This is the pressure body of a hydraulic gear puller, and every other part of the tool hangs on it. Positions are measured forward from the crosshead's rear face.

- Oil at 700 bar drives a 60 mm piston, 17 mm long, through 111 mm. The return spring needs another 37 mm in front of it.
- A gland, M64 x 1.5 and 14 mm thick, closes the front flush.
- The crosshead is 42 mm thick with an M76 x 2 bore. It pulls forward with up to 450 kN and needs a positive seat.
- An adjusting nut, Tr80 x 4, works between 94 and 150 mm and presses with up to 294 kN.
- A collar with an 80.15 mm bore slides on the outside. Its rear face must stop at 44 mm.
- The oil stem enters at the rear: M20 x 1.5, 13 mm long, with a 27 mm shoulder and a 20 x 2 O-ring.
- Wet, gritty use; 1,000 a year.

One piece has to hold pressure, carry the pull and serve as a screw, so I rough it out of 42CrMo4 bar, then quench and temper it to a yield of 750 MPa, which this steel reaches in walls up to 20 mm thick; 900 MPa is sure only up to 8 mm, and the roughed walls are thicker. The stresses below stay under half of 750 MPa. Then I finish turn it, hone the bore and nickel plate it.

The thinnest pressurised wall is 6.5 mm, in the relief behind the crosshead's seat. Hoop stress there is 70 × (36.5² + 30²) / (36.5² - 30²) = 361 MPa. Under the Tr80 thread the wall is 7.75 mm and the stress 310 MPa.

An 86 mm flange does two jobs. Its rear face seats the crosshead at 354 MPa, and its front face stops the collar at 44 mm. The relief beside it has 1.5 mm radii, because the whole pull turns the corner there.

The bore is blind, with an 18 mm base, so no rear cap needs sealing. Its foot opens to 60.6 mm as a tool run-out and ends in a 4 mm radius. A 24 mm spot face in the base takes the stem's O-ring.

CAD program (CadQuery, mm):

```python
"""Cylinder."""

from math import radians, tan
import cadquery as cq

THREAD_D, PITCH, THREAD_DEPTH, FLANK = 80, 4, 2.25, 15  # ISO 2904 Tr80 x 4
MOUTH, RELIEF_D = 169, 75
BORE = 60
FLOOR = -10
SUMP_D = 50
FOOT_D, FOOT_R, FOOT_L = 60.6, 4, 4.5  # the bore ends in a rounded relief, where the hone runs out
SHOULDER_T, THREAD_START = 8, 58
SHUT_D, SHUT_T = 86, 2  # the flange that seats the crosshead and stops the collar
SEAT_D = 76
SEAT_RELIEF = 5
SEAT_ROOT, SEAT_ROOT_R = 73, 1.5  # its relief is rounded, as the shoulder beside it takes the whole pull
BASE, BASE_D, BASE_RIM = -28, 42, -15
STEM_THREAD = 20
SPOT_D = 24
SPOT_DEPTH = 1.5
GLAND_D = 64
GLAND_T = 14
GLAND = MOUTH - GLAND_T
HEAD_T = 42
CYLINDER_OUTSIDE = [
    (BASE_D / 2, BASE), (SEAT_D / 2 - 1.5, BASE_RIM), (SEAT_D / 2, BASE_RIM + 1.5),
    (SEAT_D / 2, HEAD_T), (SHUT_D / 2, HEAD_T), (SHUT_D / 2, HEAD_T + SHUT_T),
    (THREAD_D / 2, HEAD_T + SHUT_T), (THREAD_D / 2, HEAD_T + SHOULDER_T), (RELIEF_D / 2, HEAD_T + SHOULDER_T), (RELIEF_D / 2, THREAD_START),
    (THREAD_D / 2, THREAD_START), (THREAD_D / 2, MOUTH - 2.5), (RELIEF_D / 2, MOUTH)]
CYLINDER_INSIDE = [
    (GLAND_D / 2, MOUTH), (GLAND_D / 2, GLAND + 3), (GLAND_D / 2 + 0.2, GLAND + 3), (GLAND_D / 2 + 0.2, GLAND),
    (BORE / 2 + 0.6, GLAND), (BORE / 2, GLAND - 2), (BORE / 2, FLOOR + FOOT_L + 1), (FOOT_D / 2, FLOOR + FOOT_L),
    (FOOT_D / 2, FLOOR), (SUMP_D / 2, FLOOR), (SUMP_D / 2, FLOOR - 0.5),
    (STEM_THREAD / 2, FLOOR - 0.5), (STEM_THREAD / 2, BASE + SPOT_DEPTH), (SPOT_D / 2, BASE + SPOT_DEPTH), (SPOT_D / 2, BASE)]


def groove_width(r):
    """The width of the Tr groove at radius r."""
    return PITCH / 2 + 2 * (r - THREAD_D / 2 + PITCH / 4) * tan(radians(FLANK))


def thread_turn():
    """One turn of the Tr groove, from z = 0."""
    crest = THREAD_D / 2
    top, root = crest + 0.3, crest - THREAD_DEPTH
    profile = [(r, way * groove_width(r) / 2) for r, way in ((top, -1), (root, -1), (root, 1), (top, 1))]
    helix = cq.Wire.makeHelix(PITCH, PITCH, crest)
    return cq.Workplane("XZ").polyline(profile).close().sweep(helix, isFrenet=True)


def is_foot_edge(edge):
    """Whether the edge is the corner between the bore's relief and the floor."""
    return (edge.geomType() == "CIRCLE"
            and abs(edge.radius() - FOOT_D / 2) < 0.01
            and abs(edge.Center().z - FLOOR) < 0.01)


groove = thread_turn().val()

seat_relief = (
    cq.Sketch()
    .push([((SEAT_ROOT + SHUT_D) / 4, HEAD_T - SEAT_RELIEF / 2)])
    .rect((SHUT_D - SEAT_ROOT) / 2, SEAT_RELIEF)
    .reset()
    .vertices()
    .fillet(SEAT_ROOT_R)
)

cylinder = (
    cq.Workplane("XZ")
    .polyline(CYLINDER_OUTSIDE + CYLINDER_INSIDE)
    .close()
    .revolve(360, (0, 0, 0), (0, 1, 0))
    .edges()
    .filter(is_foot_edge)
    .fillet(FOOT_R)
    .cut(cq.Workplane("XZ").placeSketch(seat_relief).revolve(360, (0, 0, 0), (0, 1, 0)))
)

turns = [groove.moved(cq.Location((0, 0, z))) for z in range(THREAD_START - PITCH, MOUTH + PITCH, PITCH)]

result = cq.Workplane(obj=cylinder.val().cut(*turns).clean())
```
